The electronics bay of a mobile robot is open at its rear half until this cover closes it. It wraps the back end and both sides as far as the middle, where a matching cover meets it.

Datum: the robot's middle, at the cover's lower edge.
- Outline: 600 mm wide, back face 500 mm behind the datum. The left rear corner is rounded to 60 mm, the right one is square. Height 78 mm.
- M4 threads in a welded frame, at heights 13 and 63 mm: on the back face 158 mm left and right, on each side 113 mm behind the datum. The frame's bars are 40 mm wide, centred at 149 and 104 mm.
- Five distance sensors, three facing back and one to each side. Each has two 16 mm transducers 26 mm apart on a board 45 × 20 mm.
- On the right side an antenna, 36 mm across, and a service socket, 30 mm across, both for 22 mm panel holes.
- It must draw off backward for service. 30 a year.

One strip of 2 mm 5052, laser-cut flat with every hole in it, becomes the whole cover with two corners: one rolled to 60 mm, one folded tight. Separate sides would need joints at the corners. The open U draws straight off backward.

It stops 0.4 mm short of the middle, half of a 0.8 mm seam. Eight 5 mm holes for M4 screws allow for the frame's scatter.

The sensors go at mid-height, with 16.3 mm holes. On the back they sit at the middle and 215 mm to each side. That clears the frame bars, and the outermost board still ends 2.5 mm before the rounded corner begins, so it lies flat. The side sensors are 222 mm back. Antenna and socket have 22.3 mm holes at 455 and 410 mm back, with 12 mm between their rims. Edges are broken on a router before powder coating.

The part in FreeCAD (millimetres):

```python
"""Rear rim. The origin is on the floor under the robot's middle, 277 mm below the brief's datum; x points right and y forward."""

import math

import FreeCAD as App
import Part
from FreeCAD import Vector

LENGTH, WIDTH, CORNER = 1000, 600, 60  # the left rear and right front corners are round
RIM_LOW = 277
DECK_TOP = 355
SKIN = 2
SEAM = 0.8
COVER_HOLE = 5
TAB_PAIR = 9
RAIL_X = 149
CROSS_Y = 104
OUTER_Y = 389
RIM_ROWS = (290, 340)
SKIRT_SIDE_SCREWS = (OUTER_Y - TAB_PAIR, CROSS_Y + TAB_PAIR)
END_SCREW = RAIL_X + TAB_PAIR
PANEL_HOLE = 22.3  # IEC 60947-5-1 hole for 22 mm buttons
SONAR_Z, SONAR_END, SONAR_SIDE, SONAR_D, SONAR_PITCH = 315, (-215, 0, 215), 222, 16, 26
ANTENNA_Y = -455
SERVICE_Y = -410


def pair(middle, pitch):
    return [middle - pitch / 2, middle + pitch / 2]


def on_side(hand, y, z):
    """Point on the outside of a long side, and the outward direction."""
    return Vector(hand * WIDTH / 2, y, z), Vector(hand, 0, 0)


def on_end(x, z):
    """Point on the outside of the back end, and the outward direction."""
    return Vector(x, -LENGTH / 2, z), Vector(0, -1, 0)


RIM_SCREWS = [on_side(h, -SKIRT_SIDE_SCREWS[1], z) for h in (-1, 1) for z in RIM_ROWS] + [on_end(x, z) for x in (-END_SCREW, END_SCREW) for z in RIM_ROWS]
SONARS = [on_end(x, SONAR_Z) for middle in SONAR_END for x in pair(middle, SONAR_PITCH)] + [on_side(h, y, SONAR_Z) for h in (-1, 1) for y in pair(-SONAR_SIDE, SONAR_PITCH)]
REAR_ANTENNA = on_side(1, ANTENNA_Y, SONAR_Z)
SERVICE_SOCKET = on_side(1, SERVICE_Y, SONAR_Z)


def drilled(places, d, depth, above=1):
    """Cutters for round holes that run inward from each place."""
    return [Part.makeCylinder(d / 2, above + depth, point + out * above, -out) for point, out in places]


def body_outline(inset, open_at):
    """Rear part of the body's plan, that far inside its skin, from the left end round the back to the right end."""
    x, y = WIDTH / 2 - inset, -LENGTH / 2 + inset
    left = CORNER - inset
    right = max(2 * SKIN - inset, SKIN)
    k = 1 - math.sqrt(0.5)
    a = Vector(-x, -open_at, RIM_LOW)
    b = Vector(-x, y + left, RIM_LOW)
    c = Vector(-x + left, y, RIM_LOW)
    d = Vector(x - right, y, RIM_LOW)
    e = Vector(x, y + right, RIM_LOW)
    f = Vector(x, -open_at, RIM_LOW)
    edges = [
        Part.LineSegment(a, b).toShape(),
        Part.Arc(b, Vector(-x + left * k, y + left * k, RIM_LOW), c).toShape(),
        Part.LineSegment(c, d).toShape(),
        Part.Arc(d, Vector(x - right * k, y + right * k, RIM_LOW), e).toShape(),
        Part.LineSegment(e, f).toShape(),
    ]
    return edges, a, f


def wrap_outline(open_at):
    """Plan of a cover that wraps the back end and stops that far short of the middle."""
    outer, outer_left, outer_right = body_outline(0, open_at)
    inner, inner_left, inner_right = body_outline(SKIN, open_at)
    right_end = Part.LineSegment(outer_right, inner_right).toShape()
    left_end = Part.LineSegment(inner_left, outer_left).toShape()
    return Part.Face(Part.Wire(outer + [right_end] + inner[::-1] + [left_end]))


def make_rim(*devices):
    rim = wrap_outline(SEAM / 2).extrude(Vector(0, 0, DECK_TOP - RIM_LOW))
    holes = drilled(RIM_SCREWS, COVER_HOLE, SKIN + 1)
    holes += drilled(SONARS, SONAR_D + 0.3, SKIN + 1)
    holes += drilled(devices, PANEL_HOLE, SKIN + 1)
    return rim.cut(holes)


result = make_rim(REAR_ANTENNA, SERVICE_SOCKET)
Part.show(result)
```
